Two landing legs of a 100 kg crop drone lean outward and need a tie between them, 222 mm above the ground, which also carries the radars. Measured from the tie's middle, a clamp at each leg has a 16.03 mm bore that begins 173 mm out, and the leg tubes leave 421 mm between them. Two radar brackets, each 8 mm thick with a 16.3 mm bore, sit from 31 to 39 mm either side of the middle and are fixed by M4 set screws. A 2 g landing pulls the tie with about 150 N. Two people may also carry the empty machine by its two ties, with 250 N at the middle of each. It is hosed down daily. 600 are needed a year.

Landing hardly loads this piece: 150 N over 68 mm² is 2 MPa. Carrying decides. With 346 mm free between the clamps, 250 N at the middle bends it by 21.6 N m, and a 16 x 1.5 mm tube with a section modulus of 227 mm³ sees 95 MPa. That suits 6061-T6 with room for rough handling.

The outside stays at 16 mm to fit clamps and brackets without turning. At 418 mm long, the tube reaches 36 mm into each clamp and still stops short of the legs. There are no holes, so the brackets can be slid and turned to aim the radars before their set screws are tightened. It is sawn from stock tube and anodised against fertiliser.

CAD program (build123d, mm):

```python
"""Cross tube."""

import math
from functools import cache
from build123d import *

LEG_LEAN = 10
FOOT_X = 260
FOOT_D = 46
LEG_PATH = [(291, 482), (352, 138), (322, FOOT_D / 2), (212, FOOT_D / 2), (122, 98)]  # y, z of one half
CROSS_Z = 222
CROSS_D = 16
CROSS_WALL = 1.5


def oblong(u0, u1, v0, v1, r=0):
    return [(u0, v0, r), (u1, v0, r), (u1, v1, r), (u0, v1, r)]


def outline(points, plane=Plane.XY):
    """The face within these corners, each rounded by its radius."""
    corners = [Vector(p[0], p[1]) for p in points]
    edges, ends = [], []
    for k, (p, here) in enumerate(zip(points, corners)):
        back, on = (corners[k - 1] - here).normalized(), (corners[(k + 1) % len(corners)] - here).normalized()
        r, half = (p[2] if len(p) > 2 else 0), math.radians(back.get_angle(on)) / 2
        ends.append((here + back * r / math.tan(half), here + on * r / math.tan(half)) if r else (here, here))
        if r:
            edges.append(Edge.make_three_point_arc(ends[-1][0], here + (back + on).normalized() * (r / math.sin(half) - r), ends[-1][1]))
    edges += [Edge.make_line(a[1], b[0]) for a, b in zip(ends, ends[1:] + ends[:1]) if (a[1] - b[0]).length > 1e-6]
    face = Face(Wire.combine(edges)[0])
    return plane * (face if face.normal_at().Z > 0 else -face)


def spin(profile):
    revolve(outline(profile, Plane.XZ), Axis.Z)


def leg_point(y, z):
    return Vector(FOOT_X - (z - FOOT_D / 2) * math.tan(math.radians(LEG_LEAN)), y, z)


def on_leg(z):
    """The axis of the front right leg at this height."""
    (y0, z0), (y1, z1) = LEG_PATH[:2]
    return leg_point(-(y0 + (y1 - y0) * (z - z0) / (z1 - z0)), z)


CROSS_LENGTH = round(2 * on_leg(CROSS_Z).X - 32)


@cache
def make_cross_tube():
    with BuildPart() as tube:
        spin(oblong(CROSS_D / 2 - CROSS_WALL, CROSS_D / 2, -CROSS_LENGTH / 2, CROSS_LENGTH / 2))
    return tube.part


result = make_cross_tube()
```
